Design the upright tail fin of a toy-sized robot that should look like a fighter jet; each robot has two, so 2,000 are needed a year. It stands in a slot 15 mm long and 3.4 mm wide, cut through a 1.6 mm board, and a gearbox lies 5.9 mm below the board's top face. Measured from the slot's centre at that face, the fin may reach 45 mm up and 40 mm back, and a battery holder begins 6.3 mm to one side. Pupils fit it with glue in a classroom, and will push its tip sideways with up to 5 N.

A flat plate gives the jet's tail with the least work, so the fin is 3 mm PLA, printed lying down and solid. The side push then bends it along its layers; printed upright, the same push would pull the layers apart at the root.

One tab, 14 mm long, enters the slot with 0.2 mm of glue room on each face. At 5 N on the 37.2 mm high tip, its root sees 186 N mm over 21 mm³, or 9 MPa in bending. The tip also lies up to 34.3 mm behind the slot's centre, so the push twists the root with up to 172 N mm, or 5 MPa in shear. Together they count as about 12 MPa, which PLA carries easily. The tab is 3 mm deep: it passes right through the board and still clears the gearbox by 2.9 mm. A 0.6 mm chamfer leads it in.

The front edge sweeps back about 46° from upright, and the rear edge is hollowed under an overhanging tip, for the look. The tip's corners have radii of 6 and 20 mm, so the part that hands meet first is blunt.

The part in build123d (millimetres):

```python
"""Fin, lying down as printed: x runs forward, y up from the board's top face, z through the plate.

The slot's centre at that face is at x = 24, y = 0, z = 1.5.
"""

from build123d import *

FIN_T = 3
FIN_H = 37.2
FIN_FRONT, FIN_TOE = 37.5, 5.5
FIN_SHOULDER_X, FIN_TIP_X = 4.5, -10.3
FIN_CHIN, FIN_THROAT = (-9.7, 18.7), (0, 13.5)
FIN_HEEL = 0.3
TAB_X, TAB_L, TAB_DEPTH = 24, 14, 3


def corner(sketch, x, y):
    return sketch.sketch_local.vertices().sort_by_distance((x, y, 0))[0]


shoulder, tip = (FIN_SHOULDER_X, FIN_H), (FIN_TIP_X, FIN_H)
with BuildPart() as fin:
    with BuildSketch() as side:
        Polygon((FIN_HEEL, 0), (FIN_FRONT, 0), (FIN_FRONT, FIN_TOE), shoulder, tip, FIN_CHIN, FIN_THROAT, align=None)
        for spot, radius in ((shoulder, 20), (tip, 6), (FIN_CHIN, 4), (FIN_THROAT, 6), ((FIN_FRONT, FIN_TOE), 2)):
            fillet(corner(side, *spot), radius)
        with Locations((TAB_X, -TAB_DEPTH / 2)):
            Rectangle(TAB_L, TAB_DEPTH)
        chamfer(side.vertices().group_by(Axis.Y)[0], 0.6)  # lead-in of the tab
    extrude(amount=FIN_T)

result = fin.part
```
